Three small steel levers turn on one upright pivot in a musical movement, and I'd like you to design that pivot. They read three cams, so each must swing freely by itself while the pivot stands still.

The levers have 4.00 mm bores. With the loose spacers between and below them, which are bored 4.1 mm, they make a stack 10.8 mm high on a 2 mm brass plate. The plate has one M2 thread under the pivot. Side loads are a few newtons, and the levers swing by 20° at most, with a drop of clock oil. None may lift off its cam, which is 1.5 mm thick, by more than about 0.3 mm. A repairer must be able to take the stack apart with a screwdriver. Yearly need: 200.

A plain screw would either clamp the levers or work loose as they swing. A flanged sleeve avoids both: the M2 screw clamps the sleeve to the plate, and the levers turn on the sleeve.

Its body is 3.96 mm across, 0.04 under the levers' bores, and 11.1 mm long under the flange. That is 0.3 mm more than the stack, so the levers stay free yet keep to their cams. The flange is 6 mm across and 0.8 thick, and overlaps the top lever by 1 mm all round. A 2.2 mm hole passes the screw and leaves a wall of nearly 0.9 mm.

It's turned, drilled and parted off in one go from free-cutting brass, which runs well against steel levers with a little oil. Both ends have a 0.1 mm chamfer, so that the levers slide on without catching.

CAD program (CadQuery, mm):

```python
"""Lever bush."""

import cadquery as cq

PLAY = 0.04  # running fit, off the shaft
EDGE = 0.2  # lead-in chamfer
CLEAR = {2: 2.2, 2.5: 2.7, 3: 3.2, 4: 4.2, 8: 8.2}
BOTTOM_Z = 9
BOTTOM_T = 2
BOTTOM_TOP = BOTTOM_Z + BOTTOM_T
PLATE_T = 2
SPACER_H = 2.5
PLATE_Z = BOTTOM_TOP + SPACER_H
DECK = PLATE_Z + PLATE_T
STUD_D = 4
BUSH_HEAD = 0.8
PAD_Z = 23
CAM_T, CAM_GAP = 1.5, 2
PAUSE_CAM_Z = PAD_Z + CAM_GAP


def stepped(*steps, start=0, edge=EDGE):
    """Half section of a turned piece from (diameter, top) steps, chamfered at both ends."""
    points, z = [], start
    for d, top in steps:
        points += [(d / 2, z), (d / 2, top)]
        z = top
    (low, _), (high, _) = points[0], points[-1]
    return (
        cq.Workplane("XZ")
        .polyline([(0, start), (low - edge, start), (low, start + edge), *points[1:-1], (high, z - edge), (high - edge, z), (0, z)])
        .close()
    )


length = PAUSE_CAM_Z + CAM_T + 0.1 - DECK

bush = (
    stepped((STUD_D - PLAY, length), (STUD_D + 2, length + BUSH_HEAD), edge=0.1)
    .revolve(360, (0, 0), (0, 1))
    .faces(">Z")
    .workplane(origin=(0, 0, 0))
    .hole(CLEAR[2])
)

result = bush
```
